A telescopic boom's middle tube must be 140 mm longer at its rear than the sheet it is folded from allows. This part continues one half of it, so 120 are needed a year. The tube is an octagon, 170.5 mm wide and 260.5 mm high outside, with 48.4 mm chamfers, a 6.35 mm wall and 15 mm inside bends; its halves meet at mid-height. The tube slides in a larger one, 197.3 mm wide inside, on plastic pads 120 × 36 × 12.7 mm, each held by three M6 screws at 40 mm pitch. A half has one pad on each chamfer and one on each side wall, 40 mm from mid-height. Fully out, the tail presses up with about 27 kN.

The tail extends the tube exactly where the load enters, so it must match it in section and strength. It is 6.35 mm S355, laser cut and folded with the same four bends and 15 mm radii, so that skins meet at the butt weld and the load passes straight on.

The 27 kN goes through two chamfers. Each pad pushes square to its chamfer with about 19 kN, which over 120 × 36 mm is 4.4 MPa, and the chamfer hands it edgewise to the floor and the wall beside it.

At 140 mm the piece is 10 mm longer than a pad at each end, which keeps pads off the weld. Twelve holes are tapped M6 right through the wall, three to a pad, so no nuts are needed inside the tube. With a pad on, 0.7 mm of play is left on each side.

The model, in build123d:

```python
"""Middle tail."""

from functools import cache
from math import acos, atan2, cos, degrees, dist, radians, sin, sqrt, tan
from build123d import *

T6 = 6.35
T13 = 12.7
CLEAR = {4: 4.5, 5: 5.5, 6: 6.6, 8: 9, 10: 11, 12: 13.5, 16: 17.5, 20: 22}  # clearance holes; a hole of the thread's own size is tapped
CUT = Mode.SUBTRACT
X, Y, Z = Vector(1, 0, 0), Vector(0, 1, 0), Vector(0, 0, 1)
FORE_W = 210
FORE_H = 300
FORE_CHAMFER = 60
FORE_BEND = 15
OUTER_Y, MIDDLE_Y, INNER_Y = (2330, 4620), (2670, 5150), (2820, 5300)
MIDDLE_TAIL = 140
PAD_PLAY = 0.7
PAD_PITCH = 40
PAD_DROP = 40
NEST = T6 + T13 + PAD_PLAY


def aim(point, way, x_dir=None):
    """At a point, with the piece's z along a way."""
    return Plane(point, x_dir=x_dir or (Y if abs(Vector(way).normalized().X) > 0.9 else X), z_dir=way).location


def spots(face, points, z=0, under=False):
    """Places on the points of a sketch, z above its plane, looking up or down."""
    return [face * Location((*p, z), (180 * under, 0, 0)) for p in points]


def each(outers, inners):
    return [a * b for a in outers for b in inners]


def grid(us, vs):
    return [(u, v) for u in us for v in vs]


def turn(p, angle, about=(0, 0)):
    c, s = cos(radians(angle)), sin(radians(angle))
    return (about[0] + c * p[0] - s * p[1], about[1] + s * p[0] + c * p[1])


def bearing(p, q):
    return degrees(atan2(q[1] - p[1], q[0] - p[0]))


def face_of(stops):
    """A face through stops, each a point or the three points of an arc."""
    edges = []
    for stop, following in zip(stops, stops[1:] + stops[:1]):
        if len(stop) == 3:
            edges.append(Edge.make_three_point_arc(*stop))
        if dist(stop[-1], following[0]) > 1e-4:
            edges.append(Edge.make_line(stop[-1], following[0]))
    face = Face(Wire(edges))
    return face if face.normal_at().Z > 0 else -face


def outline(*points, mode=Mode.ADD):
    """Sketches a polygon; a third number rounds that corner."""
    stops = []
    for before, p, after in zip(points[-1:] + points[:-1], points, points[1:] + points[:1]):
        r, at = p[2] if len(p) > 2 else 0, Vector(*p[:2])
        a, b = (Vector(*before[:2]) - at).normalized(), (Vector(*after[:2]) - at).normalized()
        half = acos(max(-1, min(1, a.dot(b)))) / 2
        arc = [at + a * (r / tan(half)), at + (a + b).normalized() * (r / sin(half) - r), at + b * (r / tan(half))] if r else [at]
        stops.append([(v.X, v.Y) for v in arc])
    add(face_of(stops), mode=mode)


def folded(points, t, r):
    """Sketches the section of a folded sheet: the points lie on one skin, and the metal to their left."""
    heads = [bearing(p, q) for p, q in zip(points, points[1:])]
    skin, other = [], []
    for p, arrive, leave in zip(points, heads[:1] + heads, heads + heads[-1:]):
        bend = (leave - arrive + 180) % 360 - 180
        skin.append((*p, (r + t * (bend > 0)) * bool(bend)))
        other.append((*turn((t / cos(radians(bend / 2)), 0), arrive + 90 + bend / 2, p), (r + t * (bend < 0)) * bool(bend)))
    outline(*skin, *reversed(other))


def drill(d, places, depth, mode=CUT):
    """Holes from places, down their z."""
    add([place * Solid.make_cylinder(d / 2, depth, Plane((0, 0, -depth))) for place in places], mode=mode)


HERE = Location()


def octagon(k, grow=0):
    """Half width, half height and chamfer of the k-th section's outside."""
    step = k * NEST - grow
    return FORE_W / 2 - step, FORE_H / 2 - step, FORE_CHAMFER - step * (2 - sqrt(2))


def chamfer_faces(k, z, grow=0):
    """On a lower half's chamfers, looking out; x runs along the section."""
    w, h, c = octagon(k, grow)
    return [aim((s * (w - c / 2), c / 2 - h, z), (s, -1, 0), Z) for s in (1, -1)]


def pad_faces(k, z, grow=0):
    """The pads on the chamfers carry the boom, and floor and walls take their load edgewise; those on the walls keep it from twisting."""
    return chamfer_faces(k, z, grow) + [aim((s * octagon(k, grow)[0], -PAD_DROP, z), s * X, Z) for s in (1, -1)]


PAD_SCREWS = grid((-PAD_PITCH / 2, PAD_PITCH / 2), (0,))
TAIL_SCREWS = grid((-40, 0, 40), (0,))
MOUTHS, TAILS = [OUTER_Y[1] - 90, MIDDLE_Y[1] - 90], [None, MIDDLE_Y[0] - MIDDLE_TAIL / 2, INNER_Y[0] + 75]


def half_section(k, y0, y1):
    w, h, c = octagon(k)
    with BuildSketch(Plane.XY.offset(y0)) as section:
        folded([(-w, 0), (-w, c - h), (c - w, -h), (w - c, -h), (w, c - h), (w, 0)], T6, FORE_BEND)
    extrude(section.sketch, y1 - y0)
    if k < 2 and y0 < MOUTHS[k] < y1:
        drill(CLEAR[8], each(pad_faces(k, MOUTHS[k]), spots(HERE, PAD_SCREWS)), T6)
    if k > 0 and y0 < TAILS[k] < y1:
        drill(6, each(pad_faces(k, TAILS[k]), spots(HERE, TAIL_SCREWS)), T6)


@cache
def make_middle_tail():
    # Butt welded on, for the section is longer than a sheet
    with BuildPart() as part:
        half_section(1, MIDDLE_Y[0] - MIDDLE_TAIL, MIDDLE_Y[0])
    return part.part


result = make_middle_tail()
```
